- Close the inlet end of a multistage coolant pump, clamp its stages and steady the shaft's free end.
- Depths run inward from the casing tube's end, on the shaft's axis.
- Tube: smooth 88.5 mm bore to 9.5 mm deep, 88 x 1.5 thread to 22 mm, then 86.4 mm bore. An 84 x 2.5 mm O-ring seals in the smooth part.
- First stage: flat steel floor 28.5 mm deep, 83.9 mm across, corner radius 2.4 mm. Centre it and press with 7 kN. Keep clear of its turning 38 mm eye.
- Shaft: 9.8 mm journal from 8 mm inside to 12 mm outside, in a bought bush with 0.24 mm play. Bush: 12 mm outside, 14 mm long under a 1 mm flange.
- Inlet: 1 NPT fitting with sealant.
- Alkaline coolant, 60 °C, 80 l/min, 2.5 mm chips; 12.4 bar, 15 on test.
- Pass a 110 mm opening.
- 5,000 a year.

One piece has to be plug, clamp, bearing support and pipe port. I sand cast it in iron, because casting forms the chamber, webs and boss together, and alkaline coolant attacks aluminium.

No shoulder meets the tube, so the whole clamp force reaches the stage. 7 kN on the 88 mm thread takes about 0.16 x 0.088 x 7000 = 99 N m, applied at a hexagon 47.6 mm across flats. A recess 2.4 mm deep, with a matching corner, centres the floor.

The O-ring groove is 84.4 mm across. That leaves 2.05 mm for the 2.5 mm cord, an 18% squeeze. The skirt behind it is still about 7.8 mm thick.

Three 5 mm webs carry the bush's boss. The ring around the boss is 7 mm wide, so chips pass. The bush has only 0.12 mm of play a side, so the boss is reamed for it in the same chucking as the thread and seat. The boss face, 4 mm deep, leaves 3 mm between flange and shaft shoulder.

The inlet is tapped straight, 20 mm deep; sealant closes it.

The part in CadQuery (millimetres):

```python
"""Head."""

from math import cos, radians, tan
import cadquery as cq

STOCK, CAST_DRAFT, CAST_FILLET, EDGE_BREAK = 2.5, 1.2, 3, 0.5  # sand castings
PIPE_1 = (33.2, 2.209)
CASING_THREAD = (88, 1.5)
PORT_CHAMFER = 1
SHOULDER = 81
CHAMBER_D = 70
NOSE_L = 24
TUBE_D = 91
TUBE_L = 174
RELIEF_W = 3
LAND_D, LAND_L, RELIEF_D, THREAD_TO = 88.35, 8, 85.8, 21
GROOVE_D = 84.4
GROOVE_FROM = 3.2
GROOVE_W = 3.3
HEAD_RIM = 2.5
HEAD_SLOPE = 22
HEAD_L = 37.5
HEAD_AF = 47.6
HEAD_THREAD_L = 20
WEBS, WEB_T, WEB_TOP, BOSS_D, BOSS_FACE = 3, 5, 10, 21, -4  # the tip bearing, cast in behind the inlet
BUSH_D = 12
BUSH_FLANGE_D = 18
STAGES, PITCH = 5, 24
BOWL_NECK_D = 83.9
BOWL_CORNER = 2.4
PLATE_T = 1.5
NOSE_END = SHOULDER + NOSE_L
STACK_AT = NOSE_END + PLATE_T
STACK_END = STACK_AT + STAGES * PITCH
TUBE_END = SHOULDER + TUBE_L
HEAD_SEAT = STACK_END - TUBE_END
HEAD_NOSE = HEAD_SEAT - BOWL_CORNER


def lean(length, angle):
    return length * tan(radians(angle))


def outline(corners):
    """A face through corners (u, v) or (u, v, radius)."""
    points = [c[:2] for c in corners]
    face = cq.Sketch().polygon(points + points[:1])
    for u, v, radius in [c for c in corners if len(c) == 3]:
        face = face.vertices(cq.selectors.NearestToPointSelector((u, v, 0))).fillet(radius).reset()
    return face


def turned(corners):
    """A body of revolution about z through corners (r, z) or (r, z, radius)."""
    return cq.Workplane("XZ").placeSketch(outline(corners)).revolve(360, (0, 0, 0), (0, 1, 0))


def gland(end, way):
    """Land, O-ring groove, relief and thread of a spigot that runs into the tube from z = end."""
    land, groove, relief, major = LAND_D / 2, GROOVE_D / 2, RELIEF_D / 2, CASING_THREAD[0] / 2
    steps = [(land, GROOVE_FROM), (groove, GROOVE_FROM), (groove, GROOVE_FROM + GROOVE_W), (land, GROOVE_FROM + GROOVE_W),
             (land, LAND_L), (relief, LAND_L), (relief, LAND_L + RELIEF_W), (major, LAND_L + RELIEF_W),
             (major, THREAD_TO - 1), (relief, THREAD_TO)]
    return [(r, end + way * depth) for r, depth in steps]


def head_form():
    """The head's outside as cast, with stock; z = 0 is the tube's end."""
    rim, top = LAND_D / 2 + STOCK, HEAD_L + STOCK
    corner = (HEAD_AF / 2 + lean(HEAD_L, CAST_DRAFT)) / cos(radians(30))
    hexagon = cq.Sketch().regularPolygon(corner, 6).vertices().fillet(CAST_FILLET).reset()
    spanner_hex = (
        cq.Workplane("XY")
        .placeSketch(hexagon)
        .extrude(top, taper=CAST_DRAFT)
        .rotate((0, 0, 0), (0, 0, 1), 30)  # corners on x
    )
    return (
        turned([(0, HEAD_NOSE - STOCK), (rim - 0.7, HEAD_NOSE - STOCK), (rim, HEAD_RIM - lean(STOCK, HEAD_SLOPE)),
                (0, HEAD_RIM + lean(LAND_D / 2, HEAD_SLOPE))])
        .union(spanner_hex)
        # the root of the hexagon on the sloping shoulder
        .edges(cq.selectors.BoxSelector((-30, -30, 8), (30, 30, 12)))
        .fillet(CAST_FILLET + 1)
    )


def bearing_spider():
    """The tip bearing's boss and webs as cast, with stock."""
    low = BOSS_FACE - STOCK
    plan = (
        cq.Sketch()
        .circle(BOSS_D / 2 + 0.3)
        .parray(CHAMBER_D / 4 + 3, 90, 360, WEBS)
        .rect(CHAMBER_D / 2, WEB_T + 0.6)
        .reset()
        .clean()
        .vertices(cq.selectors.BoxSelector((-BOSS_D / 2 - 1, -BOSS_D / 2 - 1, -1), (BOSS_D / 2 + 1, BOSS_D / 2 + 1, 1)))
        .fillet(CAST_FILLET)
        .reset()
    )
    return (
        cq.Workplane("XY", origin=(0, 0, WEB_TOP))
        .placeSketch(plan)
        .extrude(low - WEB_TOP, taper=CAST_DRAFT)
        .cut(turned([(BOSS_D / 2 - 1, low), (TUBE_D / 2, low), (TUBE_D / 2, WEB_TOP)]))
    )


def head_cores():
    """The suction chamber and the inlet, with their prints; they meet on top of the webs."""
    bottom, throat, r = HEAD_NOSE - 22, HEAD_L - HEAD_THREAD_L, PIPE_1[0] / 2
    chamber = turned([(0, bottom), (CHAMBER_D / 2 - 1.5, bottom), (CHAMBER_D / 2, HEAD_NOSE - STOCK), (CHAMBER_D / 2 - 0.7, -3, 3),
                      (r + 1.5, 4.5, 4), (r + 1.3, WEB_TOP), (0, WEB_TOP)])
    return [chamber.cut(bearing_spider()),
            turned([(0, WEB_TOP), (r + 1.3, WEB_TOP), (r + 1, throat, 3), (r - 4, throat + 4, 3), (r - 4.5, HEAD_L + STOCK), (r - 5.5, HEAD_L + 25), (0, HEAD_L + 25)])]


far, nose, neck = TUBE_D, RELIEF_D / 2, BOWL_NECK_D / 2
head = (
    head_form()
    .cut(cq.Workplane("XY", origin=(0, 0, HEAD_L)).rect(2 * TUBE_D, 2 * TUBE_D).extrude(2 * STOCK))
    .faces(">Z")
    .edges()
    .chamfer(EDGE_BREAK)
)
for core in head_cores():
    head = head.cut(core)
head = head.cut(
    turned([(far, 5), (LAND_D / 2, 5), *gland(0, -1), (nose, HEAD_NOSE), (neck, HEAD_NOSE), (neck, HEAD_SEAT, BOWL_CORNER - 0.01),
            (0, HEAD_SEAT), (0, HEAD_NOSE - 5), (far, HEAD_NOSE - 5)])
)  # its seat centres and clamps the first bowl
head = head.cut(
    turned([(0, BOSS_FACE - STOCK), (BUSH_FLANGE_D / 2 + 3, BOSS_FACE - STOCK), (BUSH_FLANGE_D / 2 + 3, BOSS_FACE),
            (BUSH_D / 2 + 0.5, BOSS_FACE), (BUSH_D / 2, BOSS_FACE + 0.5), (BUSH_D / 2, HEAD_L), (0, HEAD_L)])
)  # H7 for the bush
head = (
    head.faces(">Z")
    .workplane(origin=(0, 0, HEAD_L))
    .cskHole(PIPE_1[0], PIPE_1[0] + 2 * PORT_CHAMFER, 90, HEAD_THREAD_L + 2)  # inlet, for 1 NPT
)

result = head
```
